A spraying drone of 25.5 kg stands on two skids, each joined to the hub by two of these parts. They lean inward by 7° toward the top. Positions run along the part from the skid's axis.

- Skid: a 20 mm tube lying across the foot.
- Foot clamp: bore 22.06 mm, reaching up to 29.
- A second clamp of the same bore at 139 holds a frame tube; a 3 mm cross pin fixes its height and turn.
- Hub socket: bore 22.15, from 458 to its floor at 538, with M3 cross bolts at 468 and 500.

In a hard landing on one skid, each part takes 375 N upright at the foot. It must be quick to replace and stand spray chemicals. The yearly need is 600.

The lean turns an upright landing load into bending, worst at the socket's mouth: 375 N x sin 7° x 458 mm = 21 N m. A 22 x 0.8 tube has a modulus of 272 mm³, so it sees 77 MPa, and the push along it adds 7. 6061-T6 yields at 276, which leaves room for rough ground.

Standard tube makes a cheap spare: sawn to 527.6 mm, cross-drilled and anodised. Its top meets the socket's floor, so the bolts needn't carry the landing. Its foot ends 0.5 mm above the skid. If the clamp slips, the leg comes to rest on the skid.

The two bolt holes are 3.3 mm and lie inside the socket, but the lower one is only 10 mm past its mouth and pierces the sides that bend most. If the bending fades evenly to nothing at the floor, 18 N m is left there: 83 MPa on the section that the hole leaves, and 8 from the push. That 91 is the tube's highest stress, a third of yield. The hole's edge peaks at about three times the plain tube's 74, near 220, so a landing a quarter harder starts to yield that edge, though not the whole section. The 3 mm pin hole is at 139 from the skid's axis, where the bending is less than a third as large.

The part in CadQuery (millimetres):

```python
"""Leg, along z from its lower end at z = 0, which lies 10.5 above the skid's axis."""

from math import cos, radians
import cadquery as cq

TUBE_HOLE = 3.3  # for M3 across a tube
BELLY = 562
SKID_Z = 20
SPLAY = 7
LEG_D = 22
SKID_D = 20
TUBE_WALL = 0.8
LEG_TOP = (BELLY - SKID_Z) / cos(radians(SPLAY))
SIDE_UP = 139
TUBE_GAP = 0.5
SOCKET_FLOOR = 8
LEG_BOLTS = (468, 500)
TEE_PIN = (3, 26)
LEG_LOW = SKID_D / 2 + TUBE_GAP
LEG_L = LEG_TOP - SOCKET_FLOOR - LEG_LOW
LEG_HOLES = [(up - LEG_LOW, 0, TUBE_HOLE) for up in LEG_BOLTS] + [(SIDE_UP - LEG_LOW, 0, TEE_PIN[0])]
diameter = LEG_D
bore = LEG_D - 2 * TUBE_WALL
length = LEG_L
holes = LEG_HOLES

part = cq.Workplane("XY").circle(diameter / 2).circle(bore / 2).extrude(length)
for height, angle, size in holes:
    drill = (
        cq.Workplane("YZ", origin=(0, 0, height))
        .circle(size / 2)
        .extrude(diameter, both=True)
        .rotate((0, 0, 0), (0, 0, 1), angle)
    )
    part = part.cut(drill)

result = part
```
